Each electrode of a welding head rides on a sliding shaft. This part guides the shaft in its housing and stops it at the forward end. Distances run backward along the shaft from the housing's front face.

- Shaft: ground stainless steel, 7.96 mm.
- Housing: phenolic laminate, bored 12 mm H7 from 0 to 62 mm, then 14.5 mm to the rear. The part goes in from the rear.
- A 12 mm collar on the shaft comes to rest 64 mm back, pressed forward by an adjustable spring with 5 to 23 N.
- The electrode's tip is 69 mm ahead of the front face and 14 mm off the shaft's axis. It is pushed back with up to 37 N.
- Play in the guide may move the tip sideways by at most 0.1 mm either way.
- 600,000 strokes of 5.5 mm a year, in dust and weld spatter, with light oil at service.
- 400 pieces are needed each year.

The off-axis tip tries to cock the shaft, so length matters most. Guiding over the full 64 mm brings the side load at each end down to 37 x 14 / 64 = 8 N. With 0.04 mm of play in the 8 mm reamed bore, the tip can move 0.04 x (69 + 32) / 64 = 0.06 mm either way.

Phosphor bronze runs well on ground stainless steel with little oil, and takes the collar's repeated blows better than the laminate would.

The flange, 14 mm in diameter and 2 mm thick, passes down the 14.5 mm bore and seats on the step at 62 mm. Its rear face is then the collar's stop at 64 mm, and the spring pushes it home at rest. The body is 11.95 mm in diameter, which leaves 0.05 mm for adhesive. A 0.4 mm chamfer leads it into the housing.

Bore, body and flange are all cut in one clamping from bar, which keeps them concentric.

The part in CadQuery (millimetres):

```python
"""Needle sleeve."""

import cadquery as cq

LEAD_IN = 0.4
GUIDE_FROM = 116
SHAFT_D = 8
COLLAR_X = 180
SLEEVE_D, SLEEVE_LONG, SLEEVE_FLANGE, SLEEVE_FLANGE_T, GLUE_PLAY = 12, COLLAR_X - GUIDE_FROM, 14, 2, 0.05


r, neck = (SLEEVE_D - GLUE_PLAY) / 2, SLEEVE_LONG - SLEEVE_FLANGE_T
result = (
    cq.Workplane("XY")
    .circle(r)
    .extrude(neck)
    .faces("<Z")
    .edges()
    .chamfer(LEAD_IN)
    .union(cq.Workplane("XY", origin=(0, 0, neck)).circle(SLEEVE_FLANGE / 2).extrude(SLEEVE_FLANGE_T))
    .cut(cq.Workplane("XY").circle(SHAFT_D / 2).extrude(SLEEVE_LONG))
)
```
